Sizes in mm along the bolt, from the back of the washer (z = 0).
- Joins two scissor blades and carries all the force between them.
- Stack: nylon washer, bore 5.3, outside 10, to z = 1. Blade A, round hole 5.0, to z = 3.3; it turns on this part. Blade B, hole 5.0 with two flats 4.1 apart, to z = 5.6; it must not turn on this part, but must slide down onto blade A under a spring.
- A finger-turned nut, M4 × 0.5, has full thread from z = 7.0 and is open to z = 11.7.
- A bought nylon plug, 2 across and 2 long, must sit in this part and grip the nut's thread.
- Shear between the blades: up to 1,015 N, square to the line between the flats. Pull: 155 N.
- It lies under the hand, so nothing sharp behind; damp air.
- 100,000 a year.

Two hard blades bear on this part, so it is hardened 420 stainless. At this volume it is cold headed with its flats, and the thread is rolled.

The journal is 4.9 mm across, which leaves 0.1 mm of play in the holes. Its flats are 4.0 mm apart and leave 17 mm² at the shear plane: 1,015 / 17 = 60 MPa. They begin at z = 2.9, below blade B, so that blade comes to rest on blade A and not on a shoulder.

A 30-degree cone leads from the journal down to the M4 thread and guides the blades on. The bolt ends at z = 11.0, which gives 4 mm of engaged thread. A blind cross hole, 1.9 mm wide, sits in the middle of that length and holds the 2 mm plug by its press fit.

The head is a low dome, 9 mm across and 1.8 mm high, with a 0.25 mm radius beneath it.

CAD program (CadQuery, mm):

```python
"""Pivot bolt."""

import math
import cadquery as cq

BLADE_T = 2.3  # ground from 2.5 strip
THREAD_D = 4
THREAD_L = 4
HOLE_D, FLATS = 5, 4.1  # both blades' sized holes; the thumb blade's has flats, and its round sides take the cutting force
PLAY = 0.1  # of the hardened bolt in the hardened holes
TAKE_UP = 0.4  # the flats begin short of the thumb blade, so the spring's whole force presses the blades together
LEAD_ANGLE = 30  # the cone from shank to thread, which leads the blades on
BREAK = 0.3  # of edges on bolt and nut
HEAD_D, HEAD_H, HEAD_RIM, HEAD_FILLET = 9, 1.8, 0.9, 0.25
PELLET_HOLE = 1.9
PELLET_L = 2
NYLON_T = 1
DISC_FITTED = 0.6  # it presses with 110 N
NUT_GAP = 0.05  # all that the blades can give: the nut's skirt then bears, at 155 N, and the stack is solid
SEAT_H = DISC_FITTED - NUT_GAP
MOUTH_D = 5.6  # countersink that clears the bolt's cone
THREAD_FROM = SEAT_H + (MOUTH_D - THREAD_D) / 2
HEAD_SEAT = BLADE_T + NYLON_T
JOURNAL_D, JOURNAL_L = HOLE_D - PLAY, HEAD_SEAT - TAKE_UP
SHANK_L = HEAD_SEAT + BLADE_T
LEAD_END = SHANK_L + (JOURNAL_D - THREAD_D) / 2 / math.tan(math.radians(LEAD_ANGLE))
BOLT_L = SHANK_L + NUT_GAP + THREAD_FROM + THREAD_L
PELLET_Z = BOLT_L - THREAD_L / 2


def drill_point(diameter):
    return diameter / 2 * math.tan(math.radians(90 - 118 / 2))


def bolt_blank(thread_d):
    """Domed head, journal, flats, cone and threaded end. z = 0 under the head."""
    journal, thread = JOURNAL_D / 2, thread_d / 2
    lead_end = SHANK_L + (journal - thread) / math.tan(math.radians(LEAD_ANGLE))
    dome_h = HEAD_H - HEAD_RIM
    dome_r = ((HEAD_D / 2) ** 2 + dome_h**2) / (2 * dome_h)
    half = math.asin(HEAD_D / 2 / dome_r) / 2
    bolt = (
        cq.Workplane("XZ")
        .moveTo(0, -HEAD_H)
        .threePointArc(
            (dome_r * math.sin(half), -HEAD_H + dome_r * (1 - math.cos(half))),
            (HEAD_D / 2, -HEAD_RIM),
        )
        .lineTo(HEAD_D / 2, 0)
        .lineTo(journal + HEAD_FILLET, 0)
        .tangentArcPoint((journal, HEAD_FILLET), relative=False)
        .lineTo(journal, SHANK_L)
        .lineTo(thread, lead_end)
        .lineTo(thread, BOLT_L - BREAK)
        .lineTo(THREAD_D / 2 - BREAK, BOLT_L)
        .lineTo(0, BOLT_L)
        .close()
        .revolve(360, (0, 0, 0), (0, 1, 0))
    )
    side = (FLATS - PLAY + HOLE_D) / 2
    flats = (
        cq.Workplane("XY")
        .workplane(offset=JOURNAL_L)
        .pushPoints([(0, -side), (0, side)])
        .rect(2 * HOLE_D, HOLE_D)
        .extrude(LEAD_END - JOURNAL_L)
    )
    return bolt.cut(flats)


def cross_hole(diameter):
    """A blind drilled hole in the thread's side, along x."""
    floor = THREAD_D / 2 - PELLET_L
    return (
        cq.Workplane("XY")
        .polyline([
            (floor - drill_point(PELLET_HOLE), 0),
            (THREAD_D, 0),
            (THREAD_D, diameter / 2),
            (floor, diameter / 2),
        ])
        .close()
        .revolve(360, (0, 0, 0), (1, 0, 0))
    )


blank, hole = bolt_blank(THREAD_D), cross_hole(PELLET_HOLE)

result = blank.cut(hole.translate((0, 0, PELLET_Z)))
```
